Two show blades on a robot arm are each held by a flat 3 mm plastic tang in a printed holder's slot, and this piece presses the tang against the slot's inner wall so that it can't rattle; 200 are needed a year. Measured from the slot's mouth, the room behind the tang is 18.3 mm deep, 70.6 mm wide and 2.4 mm thick, and two M3 screws come through wall and tang 11 mm down, 28 mm to each side of the middle, pulling 400 N each. The fitter can't reach in to hold anything while turning the screws.

With no room for nuts or fingers, the piece is a bar with its own threads: two M3 holes, 56 mm apart. Steel is needed, because 2 mm of thickness gives only four turns of thread. Each sees about 400 / (π × 2.5 × 2 × 0.5) = 51 MPa in shear, which mild steel bears easily.

At 70 × 14 mm the bar nearly fills its pocket, with 0.3 mm at each end and under its lower edge. Dropped in, it brings its threads under the screws by itself and can't turn with them. The 800 N average about 0.8 MPa on the plastic tang, but a bar only 2 mm thick gives between the screws, and most of the load bears near them. Over the 14 × 14 mm round each screw, less its hole, 400 N make about 2.1 MPa, which the plastic bears easily.

The outline is cut by laser from sheet, with 3 mm corners that don't catch on the way in. The holes are drilled and tapped in a jig, and the bar is blackened.

CAD program (FreeCAD, mm):

```python
"""Blade clamp."""

import FreeCAD as App
import Part
from FreeCAD import Vector

TANG_WIDE = 70
TANG_LONG = 22
BLADE_SCREWS = [(x, -TANG_LONG / 2) for x in (-28, 28)]
BLADE_SCREW = 3
BLADE_CLAMP_WIDE, BLADE_CLAMP_THICK, BLADE_CLAMP_CORNER = 14, 2, 3


def blade_clamp():
    """y = 0 lies at the slot's mouth, and -Y points into the slot."""
    corner = Vector(-TANG_WIDE / 2, -TANG_LONG / 2 - BLADE_CLAMP_WIDE / 2, 0)
    plate = Part.makeBox(TANG_WIDE, BLADE_CLAMP_WIDE, BLADE_CLAMP_THICK, corner)
    upright = [
        e for e in plate.Edges
        if e.BoundBox.ZLength > BLADE_CLAMP_THICK / 2
    ]
    return plate.makeFillet(BLADE_CLAMP_CORNER, upright)


part = blade_clamp()
for x, y in BLADE_SCREWS:
    part = part.cut(
        Part.makeCylinder(BLADE_SCREW / 2, BLADE_CLAMP_THICK + 2, Vector(x, y, -1))
    )

result = part
Part.show(result)
```
